A small door covers the charging socket and battery isolator of an outdoor robot. It is opened every day, often with gloves on.

Datum: the hinge pin's line, which leans 16° from upright; y runs from it across the flat panel that the door closes.
- Opening: 158 mm along the pin, centred, from y = 8 to y = 217.
- Two bought hinges, centred 50 mm to each side of the middle. Their moving leaves lie outside the door, with their backs 2.5 mm above the panel. Each has two M5 threads, 30 mm apart, at y = 18.
- One bought quarter-turn latch with a 22 mm barrel. Its cam reaches 42 mm from its axis and must catch behind the opening's far edge.
- Rain must not run straight in, and paint must not rub.
- 30 a year.

A flat plate outside the panel sheds rain better than one set flush in the opening. I make it 190 x 230 mm, so it laps the opening by 16 mm at both ends and along the free edge. It starts 3 mm from the pin's line, clear of the knuckles.

The hinge leaves stand 2.5 mm above the panel. With 2 mm sheet that leaves 0.5 mm under the door, room for two coats of paint. Aluminium 5052 is stiff enough at this size and doesn't rust where the latch chips it.

Four 5.5 mm holes match the hinges, whose screws come from behind, out of reach when the door is shut. The latch's 22.3 mm hole is 44 mm from the free edge, so 28 mm from the opening's. The cam catches 14 mm behind the panel. Corners are rounded to 6 mm for hands.

CAD program (FreeCAD, mm):

```python
"""Rear door. x runs along the hinge pin; z = 0 is the panel's outer face, 8.5 mm under the pin's line."""

import FreeCAD as App
import Part
from FreeCAD import Vector

SKIN = 2  # all covers
CLEAR = {3: 3.4, 5: 5.5, 6: 6.6, 8: 9, 10: 11, 12: 13, 14: 15, 16: 17}  # clearance holes, ISO 273
PANEL_HOLE = 22.3
HINGE_HOLES = (-15, 15)
HINGE_OUT = 18
HINGE_FIXED_H = 8.5
HINGE_MOVING_H = 6
DOOR_GAP = 3
HATCH_LIFT = HINGE_FIXED_H - HINGE_MOVING_H - SKIN  # room for the paint under a hatch
LATCH_IN = 44
REAR_DOOR = (190, 230)
REAR_DOOR_HINGES = (-50, 50)
Z = Vector(0, 0, 1)


def drill(shape, d, points, reach=12):
    """Holes that reach so far to each side of the points."""
    return shape.cut([Part.makeCylinder(d / 2, 2 * reach, p - Z * reach, Z) for p in points])


size = REAR_DOOR
hinges = REAR_DOOR_HINGES

hatch = Part.makeBox(size[0], size[1], SKIN, Vector(-size[0] / 2, DOOR_GAP, HATCH_LIFT))
hatch = hatch.makeFillet(6, [e for e in hatch.Edges if e.BoundBox.ZLength > SKIN / 2])
hatch = drill(hatch, PANEL_HOLE, [Vector(0, DOOR_GAP + size[1] - LATCH_IN, 0)])
leaf_holes = [Vector(x + hole, HINGE_OUT, HINGE_FIXED_H - HINGE_MOVING_H) for x in hinges for hole in HINGE_HOLES]
hatch = drill(hatch, CLEAR[5], leaf_holes, reach=6)

result = hatch
Part.show(result)
```
